Middle section of a small servo case, 50,000 a year. Datum: centre of the base, x toward the output, z up, mm.
- Cover joins at z 3.1, top at 24.1, both 40 x 20; four 2 mm screws pass at x ±17.6, y ±7.6.
- Motor 16 x 17 hangs at x -10, face at z 21.2, boss 5 across, two M1.6 screws at y ±5.5. Its 3.8 pinion reaches z 25.4 and drives a 15.4 wheel at x -1, z 24.1 to 25.
- Pin bushes, 3 across and 1.5 deep: x -1, z 23.7; x -10, z 28.9. A gear 7.8 inside turns round the second.
- Bearing 6 x 10 x 3 at x 10 from z 25.6, inner ring still, 200 N sideways.
- Potentiometer 11 square, 5 high, below it, face at z 21.2, neck 4 across and 1.2 high, shaft 2.5 passing up, 2 mm screw at x 2.3 through an ear with its top at z 17.2.
- Board top at z 3.5; lead seal 6 x 2.7 at the +x end.

Moulds have no side cores.

The motor and potentiometer hang below and the gears run above, so I make this a tube with a 1.5 mm deck between them, injection moulded in glass-filled nylon.

The bush at x -10 lies above the motor pinion. A hood rises round the pinion, 7.2 mm across, leaving 0.3 mm inside the turning gear. It is open toward the wheel. The round core from below is 5 mm across under the 4.8 mm cap, and closes that window against the upper mould half, so no side core is needed.

The bearing sits on a hollow spigot, 6.03 mm across for a press fit, with a 2.9 mm bore for the potentiometer shaft. At 200 N, with a lever of 3.4 mm down to the deck, its foot bends at about 22 MPa. A flat on its shoulder clears the wheel by 0.27 mm.

Below the deck, a part-round cradle steadies the motor, ribs guide the potentiometer, and six ledges stop the board at z 3.5. The lower rebate is left out at the lead's end, so the cover shuts one way only.

The cradle's two end faces stand at x -7 at the deck and at x -6.84 at the lower edge, z 14.2, so that the core draws out freely. Leaning the other way, to x -7.16, they would make an undercut of 0.16 mm that holds the core.

The part in FreeCAD (millimetres):

```python
"""Middle case."""

import math

import FreeCAD as App
import Part
from FreeCAD import Vector

LENGTH, WIDTH, CORNER_R = 40, 20, 1.2
DRAFT = 0.5
LOWER_SEAM = 3.1
UPPER_SEAM = 24.1
WALL = 1.4
SCREW_X, SCREW_Y = 17.6, 7.6
NOTCH = 4.5
LIP_SETBACK, LIP_T, LIP_H, LIP_END, LIP_PLAY = 0.95, 0.7, 0.8, 4.8, 0.1
PILOT_PLAY = 0.05
LEAD_IN = 0.3
OUTPUT_X = 10
CENTRE_X, MOTOR_X = -1, -10
PIN_BOSS_D = 5.4
DECK_Z, DECK_T, DECK_PAD_T, DECK_PAD_D = 23.7, 1.5, 1, 14
POST_D, SCREW_HOLE_D = 4.4, 2.2
HOOD_D, HOOD_EDGE, HOOD_ROOM_Z, HOOD_T, HOOD_CAP_D, HOOD_Z = 7.2, 1, 26.3, 1.5, 4.8, 28.9
CRADLE_D, CRADLE_T, CRADLE_H, CRADLE_X = 16.3, 1.1, 8, -7
SPIGOT_SHOULDER_D, SPIGOT_Z, SPIGOT_BORE = 7, 28.5, 2.9
GUIDE_PITCH, GUIDE_T, GUIDE_H, LEDGE_Y, MOTOR_LEDGE_X = 4.4, 1.2, 4, 7.3, -1.5
BUSH_SEAT_D = 3
BUSH_SEAT_L = 1.7
BEARING_BORE = 6
LOWER_BEARING_Z = 25.6
SPIGOT_GRIP = 0.03
MOTOR_L = 17
MOTOR_BOSS_D = 5
MOTOR_SCREW_SEAT_D, MOTOR_SCREW_SINK = 3.5, 0.4
MOTOR_SCREW_Y = 5.5
MOTOR_SCREW_HOLE_D = 1.8
POT_W = 11
POT_H = 5
POT_BUSH_D = 4
POT_BUSH_H = 1.2
POT_SCREW_X = 2.3
POT_EAR_D = 4
POT_EAR_T = 1
POT_PILOT_D = 1.6
POT_PILOT_Z = 22.8
BOARD_GAP = 0.7
RELIEF_W = 6
RELIEF_T = 2.7
DECK_UNDERSIDE = DECK_Z - DECK_T
MOTOR_Z = DECK_UNDERSIDE - DECK_PAD_T
BOARD_TOP = MOTOR_Z - MOTOR_L - BOARD_GAP
POT_Z = MOTOR_Z - POT_H
CORNERS = [(sx * SCREW_X, sy * SCREW_Y) for sx in (-1, 1) for sy in (-1, 1)]
MOTOR_SCREWS = [(MOTOR_X, side * MOTOR_SCREW_Y) for side in (-1, 1)]
UP = Vector(0, 0, 1)


def inset(height, taper=DRAFT):
    """How far a drafted side leans inward over a height."""
    return abs(height) * math.tan(math.radians(taper))


def drafted_cone(x, y, z, radius, height, taper=DRAFT):
    """A drafted round piece with the given radius at z; a negative height runs downward."""
    return Part.makeCone(radius, radius - inset(height, taper), abs(height), Vector(x, y, z), Vector(0, 0, height))


def drafted_box(x, y, z, length, width, height, taper=DRAFT):
    """A drafted block, centred on x and y, with the given size at z; a negative height runs downward."""
    wires = []
    for level, d in ((z, 0), (z + height, inset(height, taper))):
        a, b = length / 2 - d, width / 2 - d
        wires.append(Part.makePolygon([
            Vector(x + sx * a, y + sy * b, level)
            for sx, sy in ((-1, -1), (1, -1), (1, 1), (-1, 1), (-1, -1))]))
    return Part.makeLoft(wires, True, True)


def joined_arcs(arcs):
    """A closed wire of arcs, each joined to the next by a straight line."""
    edges = []
    for arc, following in zip(arcs, arcs[1:] + arcs[:1]):
        edges += [arc, Part.makeLine(arc.valueAt(arc.LastParameter), following.valueAt(following.FirstParameter))]
    return Part.Wire(edges)


def case_outline(z, radius):
    """The outline of the case at z, with the given corner radius about fixed corner centres."""
    x, y = LENGTH / 2 - CORNER_R, WIDTH / 2 - CORNER_R
    centres = [(x, y), (-x, y), (-x, -y), (x, -y)]
    return joined_arcs([
        Part.makeCircle(radius, Vector(cx, cy, z), UP, 90 * i, 90 * i + 90)
        for i, (cx, cy) in enumerate(centres)])


def cross_block(points):
    """A block across the whole width from (x, z) corners."""
    corners = [Vector(x, -WIDTH / 2, z) for x, z in points]
    return Part.Face(Part.makePolygon(corners + corners[:1])).extrude(Vector(0, WIDTH, 0))


def lip_outline(setback, end, z):
    """The outline of a seam's lip or rebate: set back from the walls, and ending short of the screw posts."""
    x, y = LENGTH / 2 - setback, WIDTH / 2 - setback
    end_x, end_y = LENGTH / 2 - end, WIDTH / 2 - end
    points = [
        (x, -end_y), (x, end_y), (end_x, end_y), (end_x, y), (-end_x, y), (-end_x, end_y),
        (-x, end_y), (-x, -end_y), (-end_x, -end_y), (-end_x, -y), (end_x, -y), (end_x, -end_y), (x, -end_y)]
    return Part.Face(Part.makePolygon([Vector(px, py, z) for px, py in points]))


room_h = DECK_UNDERSIDE - LOWER_SEAM
case = Part.makeLoft([
    case_outline(LOWER_SEAM, CORNER_R),
    case_outline(UPPER_SEAM, CORNER_R - inset(UPPER_SEAM - LOWER_SEAM))], True, True)

# Lip round the sunken gear deck
case = case.fuse(lip_outline(LIP_SETBACK, LIP_END, UPPER_SEAM).extrude(Vector(0, 0, LIP_H))).removeSplitter()
case = case.cut(lip_outline(LIP_SETBACK + LIP_T, LIP_END, DECK_Z).extrude(Vector(0, 0, UPPER_SEAM + LIP_H - DECK_Z)))

# Room for motor, potentiometer and board, less the posts, cradle, pads, guides and ledges
# The cover's rebate is left out at the lead's end, so that the cover shuts one way round only
room = drafted_box(0, 0, LOWER_SEAM, LENGTH - 2 * WALL, WIDTH - 2 * WALL, room_h)
rebate_h = LIP_H + 2 * LIP_PLAY
rebate = lip_outline(LIP_SETBACK - LIP_PLAY, LIP_END - 2 * LIP_PLAY, LOWER_SEAM).extrude(Vector(0, 0, rebate_h))
rebate = rebate.cut(Part.makeBox(NOTCH, WIDTH, rebate_h, Vector(LENGTH / 2 - NOTCH / 2, -WIDTH / 2, LOWER_SEAM)))
room = room.fuse(rebate).removeSplitter()
room = room.cut([drafted_cone(x, y, LOWER_SEAM, POST_D / 2, room_h, -DRAFT) for x, y in CORNERS])

cradle = drafted_cone(MOTOR_X, 0, DECK_UNDERSIDE, CRADLE_D / 2 + CRADLE_T, -CRADLE_H)
cradle = cradle.cut(drafted_cone(MOTOR_X, 0, DECK_UNDERSIDE - CRADLE_H, CRADLE_D / 2, CRADLE_H))
cradle = cradle.common(cross_block([
    (CRADLE_X, DECK_UNDERSIDE), (CRADLE_X + 0.02 * CRADLE_H, DECK_UNDERSIDE - CRADLE_H),
    (CRADLE_X + CRADLE_D, DECK_UNDERSIDE - CRADLE_H), (CRADLE_X + CRADLE_D, DECK_UNDERSIDE)]))  # end faces drafted toward the lower edge
room = room.cut(cradle)

screw_pad = Part.Face(joined_arcs([
    Part.makeCircle((MOTOR_SCREW_SEAT_D + 1) / 2, Vector(MOTOR_X, MOTOR_SCREW_Y, MOTOR_Z), UP, 0, 180),
    Part.makeCircle((MOTOR_SCREW_SEAT_D + 1) / 2, Vector(MOTOR_X, -MOTOR_SCREW_Y, MOTOR_Z), UP, 180, 360)]))
room = room.cut(screw_pad.extrude(Vector(0, 0, DECK_PAD_T)))
for x, diameter in ((MOTOR_X, HOOD_D), (CENTRE_X, PIN_BOSS_D), (OUTPUT_X, DECK_PAD_D)):
    room = room.cut(Part.makeCylinder(diameter / 2, DECK_PAD_T, Vector(x, 0, MOTOR_Z)))
room = room.cut(drafted_cone(
    POT_SCREW_X, 0, POT_Z + POT_EAR_T, POT_EAR_D / 2, DECK_UNDERSIDE - POT_Z - POT_EAR_T, -DRAFT))

guides = [OUTPUT_X + side * GUIDE_PITCH / 2 for side in (-1, 1)]
for places, inner_y, low_z in (
        (guides, POT_W / 2 + LIP_PLAY, DECK_UNDERSIDE - GUIDE_H),
        ([*guides, MOTOR_LEDGE_X], LEDGE_Y, BOARD_TOP)):
    room = room.cut([
        drafted_box(x, side * (WIDTH / 2 + inner_y) / 2, DECK_UNDERSIDE, GUIDE_T, WIDTH / 2 - inner_y, low_z - DECK_UNDERSIDE)
        for x in places for side in (-1, 1)]).removeSplitter()

# The rebate runs on behind the ledges
rebate_l, rebate_w = LENGTH - 2 * LIP_END, LIP_T + 2 * LIP_PLAY
for side in (-1, 1):
    y = side * (WIDTH - 2 * LIP_SETBACK - LIP_T) / 2
    room = room.fuse(Part.makeBox(rebate_l, rebate_w, rebate_h, Vector(-rebate_l / 2, y - rebate_w / 2, LOWER_SEAM)))
case = case.cut(room.removeSplitter()).removeSplitter()

# Hood over the motor pinion, open toward the first gear; its cap carries the short pin
hood_top = HOOD_ROOM_Z + HOOD_T
hood_h = hood_top - DECK_Z
hood = drafted_cone(MOTOR_X, 0, DECK_Z, HOOD_D / 2, hood_h)
hood = hood.common(cross_block([
    (MOTOR_X - HOOD_D, DECK_Z), (MOTOR_X + HOOD_EDGE, DECK_Z),
    (MOTOR_X + HOOD_EDGE - inset(hood_h), hood_top), (MOTOR_X - HOOD_D, hood_top)]))
case = case.fuse(hood).removeSplitter()
case = case.fuse(Part.makeCylinder(HOOD_CAP_D / 2, HOOD_Z - HOOD_ROOM_Z, Vector(MOTOR_X, 0, HOOD_ROOM_Z))).removeSplitter()
case = case.cut(drafted_cone(MOTOR_X, 0, MOTOR_Z, MOTOR_BOSS_D / 2 + PILOT_PLAY, HOOD_ROOM_Z - MOTOR_Z))
case = case.cut(Part.makeCone(MOTOR_BOSS_D / 2 + LEAD_IN, MOTOR_BOSS_D / 2, LEAD_IN, Vector(MOTOR_X, 0, MOTOR_Z)))
for x, y in MOTOR_SCREWS:
    case = case.cut(Part.makeCylinder(MOTOR_SCREW_HOLE_D / 2, DECK_Z - MOTOR_Z, Vector(x, y, MOTOR_Z)))
    case = case.cut(Part.makeCylinder(MOTOR_SCREW_SEAT_D / 2, MOTOR_SCREW_SINK, Vector(x, y, DECK_Z - MOTOR_SCREW_SINK)))

# Pockets for the deck bushes, and the hollow spigot of the lower bearing; a flat on its shoulder clears the first wheel
sink_r = BUSH_SEAT_D / 2 + LEAD_IN
for x, z in ((CENTRE_X, DECK_Z), (MOTOR_X, HOOD_Z)):
    case = case.cut(Part.makeCylinder(BUSH_SEAT_D / 2, BUSH_SEAT_L, Vector(x, 0, z - BUSH_SEAT_L)))
    case = case.cut(Part.makeCone(0, sink_r, sink_r, Vector(x, 0, z - sink_r)))
seat_r = (BEARING_BORE + SPIGOT_GRIP) / 2
spigot = Part.makeCylinder(SPIGOT_SHOULDER_D / 2, LOWER_BEARING_Z - DECK_Z, Vector(OUTPUT_X, 0, DECK_Z))
spigot = spigot.cut(Part.makeBox(
    SPIGOT_SHOULDER_D, WIDTH, SPIGOT_Z - DECK_Z,
    Vector(OUTPUT_X - BEARING_BORE / 2 - PILOT_PLAY - SPIGOT_SHOULDER_D, -WIDTH / 2, DECK_Z)))
spigot = spigot.fuse(Part.makeCylinder(seat_r, SPIGOT_Z - LEAD_IN - LOWER_BEARING_Z, Vector(OUTPUT_X, 0, LOWER_BEARING_Z)))
spigot = spigot.fuse(Part.makeCone(seat_r, seat_r - LEAD_IN, LEAD_IN, Vector(OUTPUT_X, 0, SPIGOT_Z - LEAD_IN)))
case = case.fuse(spigot.removeSplitter()).removeSplitter()
case = case.cut(drafted_cone(OUTPUT_X, 0, SPIGOT_Z, SPIGOT_BORE / 2, MOTOR_Z - SPIGOT_Z, -DRAFT))
case = case.cut(Part.makeCylinder(POT_BUSH_D / 2 + PILOT_PLAY, POT_BUSH_H + 2 * LIP_PLAY, Vector(OUTPUT_X, 0, MOTOR_Z)))
case = case.cut(Part.makeCone(POT_BUSH_D / 2 + LEAD_IN, POT_BUSH_D / 2, LEAD_IN, Vector(OUTPUT_X, 0, MOTOR_Z)))
case = case.cut(Part.makeCylinder(
    POT_PILOT_D / 2, POT_PILOT_Z - POT_Z - POT_EAR_T, Vector(POT_SCREW_X, 0, POT_Z + POT_EAR_T)))

# Ways for the case screws and the lead
case = case.cut([
    drafted_cone(x, y, UPPER_SEAM, SCREW_HOLE_D / 2, LOWER_SEAM - UPPER_SEAM, -DRAFT) for x, y in CORNERS])
case = case.cut(drafted_box(LENGTH / 2, 0, LOWER_SEAM + RELIEF_T, 4 * WALL, RELIEF_W, -RELIEF_T, -DRAFT))

result = case.removeSplitter()
Part.show(result)
```
